A ring magnet rides on the piston of a small air gripper and must neither rattle nor crack at 3 cycles a second. It measures 21 mm outside, 14 mm inside and 4 mm thick, and it sits round a 13.8 mm hub. Between the piston head and the retainer above there is 5.2 mm of height. Something has to fill what the magnet leaves and keep a light, steady pressure on it, whatever the magnet's thickness tolerance. The surroundings are greased, with filtered air at up to 7 bar and 5 to 60 °C. The cylinder wall is at 25 mm diameter. Plan for 10,000 a year.

The magnet leaves 5.2 − 4 = 1.2 mm. A soft washer thicker than that fills the gap and presses on the magnet, where a hard shim would either leave it loose or crack it.

Nitrile withstands the grease and the temperature. At 1.5 mm thick it is squeezed by 0.3 mm, or 20%, so a magnet a tenth thicker or thinner is still held. That holds only if the sheet is true to size: ordinary rubber sheet of this thickness can be 0.3 mm thin, which leaves no squeeze and a loose magnet. Order it to 1.5 ± 0.1 mm and gauge each sheet before cutting. The thinnest washer on the thinnest magnet is then still squeezed by 0.3 − 0.1 − 0.1 = 0.1 mm, and the thickest on the thickest by 0.5 mm, or 31%.

The washer has the magnet's own outline, 21 mm outside and 14 mm inside. It supports the whole face and slips over the hub. A flat ring with no other features is cut from sheet on a steel-rule die, with no mould to make.

The model, in CadQuery:

```python
"""Magnet washer."""

import cadquery as cq

MAGNET_D = 21
MAGNET_ID = 14
WASHER_T = 1.5

washer = (
    cq.Workplane("XY")
    .circle(MAGNET_D / 2)
    .circle(MAGNET_ID / 2)
    .extrude(WASHER_T)
)

result = washer
```
